If a robot's shoulder runs past its range, a boss on the swinging arm strikes one of two stops on the turret. Each stop carries a urethane buffer.

Heights are from the socket's face:

- The socket is a blind bore in ductile iron (yield 320 MPa), 30 mm in diameter and 47 deep. An M5 set screw enters it from the side, 12 mm below the face.
- The buffer is 48 mm in diameter and 25 long, with a 16.2 mm bore that is stretched on. It must sit between 17 and 42 mm.
- The boss covers everything above 20 mm. The arm itself sweeps past at 47 mm.
- The drive can press with 18.2 kN, 31 mm up, without lasting harm.
- A full-speed impact of 590 J may spoil the stop, never the casting. A fitter then renews it from outside.
- 800 a year.

The pin must be strong enough for the drive and weaker than its socket, so one section is made to bend first. That is a 20 mm waist above the socket, with a 3 mm root radius. The drive gives 18.2 kN × 28 mm = 510 N m there, or 650 MPa. Quenched and tempered 42CrMo4 yields at 750; a 19 mm waist would already reach that.

The waist gives way at about 36 kN. The spigot bears on the socket over 30 mm by 47 deep, less its broken edges and the set screw's 6 mm groove, and spreads this to about 260 MPa at the mouth, below the iron's 320.

At 17 mm the pin steps down to a 17 mm neck, 25 long, which grips the buffer and gives it a shoulder. A groove 6 wide and 1 deep takes the set screw, which only keeps the pin in.

It is turned in one piece from bar bought already hardened, so nothing distorts later.

CAD program (build123d, mm):

```python
"""Large stop."""

from typing import NamedTuple
from build123d import *

UPRIGHT = Plane.XY
LEAD = 0.5
SLIP = 0.08  # the spigot's diameter is this much under its socket's


class Stop(NamedTuple):
    """A stop pin: its spigot's diameter and length; the diameter, root radius and length of its waist; its length above the socket."""
    spigot: int
    depth: int
    waist: int
    root: float
    shoulder: int
    length: int


def grid(w, h, x=0, y=0):
    return [(x + i * w / 2, y + j * h / 2) for i, j in ((1, 1), (-1, 1), (-1, -1), (1, -1))]


def outline(corners):
    """A face through corners (u, v) or (u, v, radius)."""
    face = Face(Wire.make_polygon([Vector(*c[:2]) for c in corners]))
    for corner in (c for c in corners if len(c) > 2):
        face = face.fillet_2d(corner[2], [face.vertices().sort_by_distance(corner[:2])[0]])
    return face if face.normal_at().Z > 0 else -face


def spun(corners, frame=UPRIGHT):
    """The solid that corners (r, z) sweep round the frame's z."""
    return Solid.revolve(Plane(frame.origin, frame.x_dir, -frame.y_dir) * outline(corners), 360, Axis(frame.origin, frame.z_dir))


def edges_in(part, x=(-2000, 2000), y=(-2000, 2000), z=(-2000, 2000)):
    """The edges that lie wholly within these limits."""
    boxes = [(e, e.bounding_box()) for e in part.edges()]
    return [e for e, box in boxes if all(a - 0.05 <= low and high <= b + 0.05 for (a, b), low, high in zip((x, y, z), box.min, box.max))]


def inside_corners(part, **limits):
    """The creases within limits where two faces meet in a hollow."""
    def hollow(edge):
        at = edge @ 0.5
        normals = [f.normal_at(at) for f in sides[edge]]
        return len(normals) == 2 and normals[0].dot(normals[1]) < 0.97 and solid.is_inside(at + (normals[0] - normals[1]).normalized() * 0.3)
    solid, sides = part.solid(), {}
    for face in solid.faces():
        for edge in face.edges():
            sides.setdefault(edge, []).append(face)
    return list(filter(hollow, edges_in(part, **limits)))


def steps(rows, way, lead=LEAD, cone=()):
    """Corners (r, z) along the steps of an outside (way 1) or a bore (way -1), each standing edge broken."""
    out = []
    for k, (d, start, end) in enumerate(rows):
        first, last = (not 0 <= n < len(rows) or way * (d - rows[n][0]) > 2.5 * lead for n in (k - 1, k + 1))
        (rise, run), (fall, run_out) = (cone[1:] if cone and cone[0] == z else (lead, lead) for z in (start, end))
        out += [(d / 2 - way * rise, start), (d / 2, start + run)] if first and lead else [(d / 2, start)]
        out += [(d / 2, end - run_out), (d / 2 - way * fall, end)] if last and lead else [(d / 2, end)]
    return out


J3_SEAT = 80
STOP_NECK, STOP_LEAD, STOP_END, J2_STOP_FACE = 17, 0.3, 138, 96
BUFFER_LENGTH = 25
J2_PIN = Stop(30, 47, 20, 3, STOP_END - BUFFER_LENGTH - J2_STOP_FACE, STOP_END - J2_STOP_FACE)
J3_PIN = Stop(22, 64, 19, 1, STOP_END - BUFFER_LENGTH - J3_SEAT, STOP_END - J3_SEAT)
KEEPER_GROOVE = (1, 6)
KEEPER_DEPTH = {J2_PIN: 12, J3_PIN: 40}


def spigot_profile(pin):
    """Corners (r, z) of a stop from the foot of its spigot up to the socket's mouth."""
    r = (pin.spigot - SLIP) / 2
    return [(r - LEAD, -pin.depth), (r, LEAD - pin.depth), (r, 0)]


def shank_profile(pin):
    """Corners (r, z) of a stop from its tip down to the rounded root of its waist."""
    rows = [(pin.waist, 0, pin.shoulder)] + [(STOP_NECK, pin.shoulder, pin.length)] * (pin.length > pin.shoulder)
    return [*steps(rows, 1, STOP_LEAD)[:1:-1], (pin.waist / 2, 0, pin.root)]


pin = J2_PIN

(*foot, (r, _)), (depth, width) = spigot_profile(pin), KEEPER_GROOVE
with BuildPart() as p:
    revolve(Plane.XZ * outline([(0, pin.length), *shank_profile(pin), (r - STOP_LEAD, 0), (r, -STOP_LEAD), *foot[::-1], (0, -pin.depth)]), Axis.Z)
    fillet(inside_corners(p), 0.4)
    add(spun(grid(2 * depth, width, pin.spigot / 2, -KEEPER_DEPTH[pin])), mode=Mode.SUBTRACT)

result = p.part
```
